Design the outer plate that fills the space between the two wheels on one side of a tracked pool cleaner, and backs the track's straight runs.

Datum: the side wall of the hull, midway between the axles; outward is positive.

- Wheel covers turn at 97.5 mm to each side, radius 73.3 mm. Their outermost point is at 50 mm.
- The track's inner lip runs 74.8 mm above and below, from 39.5 to 43.5 mm out.
- A flange inside the track has its edge 69.6 mm above and below, from 37.5 to 40 mm out. Pushed inward, it must find support.
- Two hull posts, 10 mm across, end at 16 mm, 28 mm above and below. Each has a 4.7 mm through hole, reached from inside the hull.
- Sun, chlorine, sand, knocks against pool walls.
- 40,000 a year.

Sun and knocks on a visible face point to ASA, and 40,000 a year to injection moulding. The face is 2.5 mm thick with a shallow bevelled edge, and stands 46 mm from the hull, inside the wheel covers' 50.

The ends are arcs of 76.5 mm radius about the axles, which leaves 3.2 mm to the turning covers. Top and bottom stop at 73.3 mm, 1.5 mm inside the track's lip.

Two posts reach back to the hull's posts. Screws come from inside the hull into blind 3.4 mm pilots that end 2.5 mm short of the face, so none shows outside.

Behind each run a 2 mm rail stands with its outer face 68.1 mm from the middle, 1.5 mm inside the track's flange. It is clear in normal running and catches the run when something pushes it in. A 1.9 mm web ties rails and posts together.

CAD program (build123d, mm):

```python
"""Side plate. x runs along the track, y is height and z points outward. The origin is midway between the axles, 41 mm out from the hull's side wall.
PLATE_Y and PLATE_POST_Y count from the cleaner's middle, 149 mm inside that wall."""

import math
from build123d import *

ADD, CUT, KEEP = Mode.ADD, Mode.SUBTRACT, Mode.INTERSECT
UP = (0, 0, 1)
DOWN = (0, 0, -1)
SIDES = (-1, 1)  # both ways from the middle
DRAFT = 0.6
WALL = 2.5
COVE, ROOT = 1.2, 0.8  # radii of inside corners: between walls, and at the roots of ribs
PILOT = {2.9: 2.3, 3.5: 2.8, 4.2: 3.3}  # holes for thread-forming screws
AXLE_X = 97.5
GUIDE_R = 68.5
COVER_R = 73.3
PLATE_Y, PLATE_H, PLATE_EDGE_R, PLATE_FACE = 190, 5, 76.5, (41, 15, 71.5)
PLATE_POST_Z, PLATE_POST_Y = 28, 165


def tan(degrees):
    return math.tan(math.radians(degrees))


def side(y):
    """The plane (x, z) at height y; it faces -y."""
    return Plane.XZ.offset(-y)


def level(z, x=0, y=0):
    return Plane((x, y, z))


def oblong(plane, size, r=0):
    with BuildSketch(plane) as sketch:
        RectangleRounded(*size, r) if r else Rectangle(*size)
    return sketch.sketch.face()


def block(planes, size, height, r=0, draft=DRAFT, mode=ADD):
    """Drafted pads or pockets; size is at the plane, and a negative height goes against it."""
    less = abs(height) * tan(draft)
    tip = (size[0] - 2 * less, size[1] - 2 * less)
    add([Solid.make_loft([oblong(p, size, r).outer_wire(), oblong(p.offset(height), tip, r and r - less).outer_wire()], ruled=True)
         for p in (planes if isinstance(planes, list) else [planes])], mode=mode)


def boss(places, d, height, way=UP, draft=DRAFT, mode=ADD):
    """Round bosses or holes, d across at their places and narrowing along way."""
    with Locations(*[Plane(p, z_dir=way) for p in places]):
        if draft:
            Cone(d / 2, d / 2 - height * tan(draft), height, align=(Align.CENTER, Align.CENTER, Align.MIN), mode=mode)
        else:
            Cylinder(d / 2, height, align=(Align.CENTER, Align.CENTER, Align.MIN), mode=mode)


def hole(places, d, depth, way=UP, draft=0):
    boss(places, d, depth, way, draft, CUT)


def pilot(places, screw, depth, way=UP):
    """Holes for thread-forming screws, with a lead-in."""
    hole(places, PILOT[screw] + 0.1, depth, way, DRAFT)
    hole(places, screw, 0.5, way, 35)


def rib(plane, points, thickness, mode=ADD, pull=UP):
    """A rib on the plane's outline. It is thickness at its first point and thins from there along the pull, by the draft."""
    root = plane.from_local_coords(points[0][:2])
    faces = [[Vector(p[0], p[1], s * (thickness / 2 - abs((plane.from_local_coords(p[:2]) - root).dot(Vector(pull))) * tan(DRAFT))) for p in points] for s in SIDES]
    add(Solid.make_loft([Wire.make_polygon([plane.from_local_coords(p) for p in face]) for face in faces], ruled=True), mode=mode)


def cove(builder, r, where=lambda at: True, select=Select.LAST, over=0):
    """Rounds the sharp inside corners that the last feature left, if they are longer than over and their middles lie where."""
    faces = {edge: [] for edge in builder.edges(select) if edge.length > over and where(edge @ 0.5)}
    for face in builder.faces():
        for edge in face.edges():
            if edge in faces:
                faces[edge].append((face.normal_at(edge @ 0.5), edge % 0.5))
    fillet([edge for edge, pair in faces.items() if pair[0][0].cross(pair[-1][0]).dot(pair[0][1]) < -0.5], r)


def waist(z, end, middle, half):
    with BuildSketch(level(z)) as sketch:
        with BuildLine():
            for s in SIDES:
                ThreePointArc((s * end, -half), (s * middle, 0), (s * end, half))
                Line((-end, s * half), (end, s * half))
        make_face()
    return sketch.sketch.face()


tip, middle = AXLE_X - math.sqrt(PLATE_EDGE_R ** 2 - COVER_R ** 2), AXLE_X - PLATE_EDGE_R
with BuildPart() as plate:
    loft([waist(0, tip, middle, COVER_R), waist(1.6, tip - 0.3, middle - 0.1, COVER_R - 0.1)], ruled=True)
    loft([waist(1.6, tip - 0.3, middle - 0.1, COVER_R - 0.1), waist(PLATE_H, *PLATE_FACE)], ruled=True)
    block(level(-1), (2 * tip - 8, 160), 8, draft=0, mode=KEEP)
    loft([waist(0, tip - 21, middle - 3, COVER_R - 2.4), waist(PLATE_H - WALL, PLATE_FACE[0] - 2, PLATE_FACE[1] - 1.5, PLATE_FACE[2] - 1.4)], ruled=True, mode=CUT)
    cove(plate, COVE, over=60)
    posts, foot, rail = [(0, s * PLATE_POST_Z) for s in SIDES], PLATE_POST_Y - PLATE_Y, GUIDE_R - 1.4
    boss([(*p, PLATE_H - 1) for p in posts], 9.4, PLATE_H - 1 - foot, DOWN)
    rib(Plane.YZ, [(-rail, PLATE_H - 1), (0.2 - rail, -4), (-PLATE_POST_Z - 6, foot), (PLATE_POST_Z + 6, foot), (rail - 0.2, -4), (rail, PLATE_H - 1)], 1.9)
    for s in SIDES:  # rails behind the guide of the track's straight runs
        rib(side(s * rail), [(-33.5, PLATE_H - 1.5), (-32, -6), (32, -6), (33.5, PLATE_H - 1.5)], 2)
    cove(plate, ROOT, lambda at: abs(at.Z - PLATE_H + WALL) < 0.01, Select.ALL)
    pilot([(*p, foot) for p in posts], 4.2, PLATE_H - WALL - foot)

result = plate.part
```
